Two limit switches guard the tilt of a cradle, one for each direction, and each needs a flag that breaks its light beam at about 15.5°; a hard stop follows at 17°, and the beam must still be broken there. Measure from the tilt axis and the cradle's middle. The flag goes under the heads of two M3 screws, ±12.5 mm along the swing and 10 mm to the side, on a flat seat 110.5 mm from the axis. The barrier's slot is 3 mm wide, centred 15.5 mm to the side and 4 mm past the middle; its fork tips are 118 mm from the axis and its floor 123 mm. A toothed rim fills the inner 4 mm, and a wall stands 17 mm to the side. From 37 mm either side of the middle, the fixed base below has a curved floor 122 mm from the axis. 120 a year.

The beam lies about 2° past the middle, so the blade's leading edge has to sit some 13.5° away on the other side: 120 × sin 13.5° = 28 mm. The blade is 6 mm wide. From 15.5° to the hard stop it travels 120 × 1.5° = 3 mm, so the beam stays broken.

The foot is a strip 51 mm long that starts 6 mm from the middle, clear of the toothed rim. It uses the two screws already there. One bend at its far end turns the blade down into the slot. The blade's tip is cut to a radius of 121 mm about the tilt axis, so it dips 3 mm into the fork at every angle and keeps 2 mm to the slot's floor. When the cradle tilts the other way, the tip passes the base's curved floor with 1 mm to spare.

Laser-cut stainless steel of 0.91 mm leaves 1 mm on either side of the slot. The same piece, turned half round, serves the other direction.

The part in FreeCAD (millimetres):

```python
"""Tilt flag. The origin lies 151 mm below the tilt axis, at the cradle's middle: x along the swing, y to the side, z up toward the axis."""

import math
import FreeCAD as App
import Part
from FreeCAD import Vector

NX = Vector(-1, 0, 0)
PY = Vector(0, 1, 0)
BOTH = (-1, 1)
CLEARANCE = {2.5: 2.9, 3: 3.4, 4: 4.5, 5: 5.5, 6: 6.6}
FLAG_T = 0.91
FLAG_BEND_R = 1
T_W = 88
T_PIVOT = 151
CHANNEL_Z = 45
SHIM_T = 0.5
SECTOR_TOP = CHANNEL_Z - SHIM_T
SECTOR_FLANGE = (36, 33.8, 4)
SECTOR_BOLTS = (12.5, 10)
T_FLAG_X, T_FLAG_BLADE, T_FLAG_Y, T_FLAG_INNER, T_FLAG_R = (-17, 34), 6, 15.5, 6, 121


def block(x, y, z):
    """A box between two x, two y and two z."""
    return Part.makeBox(x[1] - x[0], y[1] - y[0], z[1] - z[0], Vector(x[0], y[0], z[0]))


def angle_section(x, corner, u_end, v_end, t, r):
    """A strip bent once: the outer corner, and where its legs end along u and v."""
    u, v = corner
    cu, cv = u - t - r, v - t - r

    def point(a, b):
        return Vector(x, a, b)

    def bend(radius):
        d = radius * math.sqrt(0.5)
        return Part.Arc(point(cu, cv + radius), point(cu + d, cv + d), point(cu + radius, cv)).toShape()

    def line(a, b):
        return Part.LineSegment(point(*a), point(*b)).toShape()

    edges = [
        line((u_end, v), (cu, v)),
        bend(r + t),
        line((u, cv), (u, v_end)),
        line((u, v_end), (u - t, v_end)),
        line((u - t, v_end), (u - t, cv)),
        bend(r),
        line((cu, v - t), (u_end, v - t)),
        line((u_end, v - t), (u_end, v)),
    ]
    return Part.Face(Part.Wire(edges))


T_FLAG_SEAT = SECTOR_TOP - SECTOR_FLANGE[2]
T_FLAG_HOLES = [Vector(s * SECTOR_BOLTS[0], SECTOR_BOLTS[1], T_FLAG_SEAT - FLAG_T) for s in BOTH]
T_FLAG_EDGE = T_FLAG_Y - FLAG_T / 2 - FLAG_BEND_R  # where the bend begins


def make_tilt_flag():
    plate = block(T_FLAG_X, (T_FLAG_INNER, T_FLAG_EDGE - 1), (T_FLAG_SEAT - FLAG_T, T_FLAG_SEAT))
    section = angle_section(T_FLAG_X[1], (T_FLAG_Y + FLAG_T / 2, T_FLAG_SEAT), T_FLAG_INNER, T_PIVOT - T_FLAG_R, FLAG_T, FLAG_BEND_R)
    part = plate.fuse(section.extrude(NX * T_FLAG_BLADE)).removeSplitter()
    part = part.common(Part.makeCylinder(T_FLAG_R, T_W, Vector(0, 0, T_PIVOT), PY))
    for p in T_FLAG_HOLES:
        part = part.cut(Part.makeCylinder(CLEARANCE[3] / 2, 3 * FLAG_T, p - Vector(0, 0, FLAG_T)))
    return part.removeSplitter()


result = make_tilt_flag()
Part.show(result)
```
